A motor's magnet ring has to be carried concentrically on a much thinner steel shaft. The shaft's seat is 12.04 mm across and 19 mm long, ending at a collar; its free end is the datum. The ring has a 51 mm bore and lies from 0 to 15.5 mm, and a fixed wall stands at 22 mm. Only 0.6 mm of air separates magnets and stator, torque peaks at 3.3 N m, and the motor may run 80 °C above assembly temperature. The wheel drives need 240 of these a year.

With a 0.6 mm air gap, runout matters more than strength. The hub is turned and reamed in one chucking, so bore and ring seat share an axis.

In 6061 a solid hub weighs about 100 g; steel would nearly triple that, and the motor has to accelerate it. The bore is 12.00 mm, a press of 0.04 mm on the shaft. Aluminium grows more than steel, but 80 °C takes only about 0.01 mm of that press.

The ring seat is 50.96 mm, which leaves a thin film for adhesive. Peak torque loads the bond with 3300 / 25.5 = 130 N over some 2,400 mm². A 54 mm shoulder stops the ring at 15.5 mm, and the hub ends at 19 mm, clear of the wall.

The model, in CadQuery:

```python
"""Rotor hub; the free end of the shaft's seat, the brief's datum, lies at z = 39, and the collar is towards +z."""

import cadquery as cq

STATOR_Z = 41
STACK_L = 13
MAGNET_BORE = 51
MAGNET_ENDS = (-2, STACK_L + 0.5)
HUB_Z = 39
HUB_END = 58
HUB_BORE = 12


def revolved(profile):
    """A round body about z from its (radius, z) section."""
    return cq.Workplane("XZ").polyline(profile).close().revolve(360, (0, 0, 0), (0, 1, 0))


def hub_profiles():
    seat, bore, shoulder = (MAGNET_BORE - 0.04) / 2, HUB_BORE / 2, STATOR_Z + MAGNET_ENDS[1]
    outside = [
        (seat - 0.5, HUB_Z),
        (seat, HUB_Z + 0.5),
        (seat, shoulder),
        (seat + 1.5, shoulder),
        (seat + 1.5, HUB_END),
    ]
    inside = [
        (bore + 0.5, HUB_Z),
        (bore, HUB_Z + 0.5),
        (bore, HUB_END - 0.5),
        (bore + 0.5, HUB_END),
    ]
    return outside, inside


outside, bore = hub_profiles()

result = revolved(outside + bore[::-1])
```
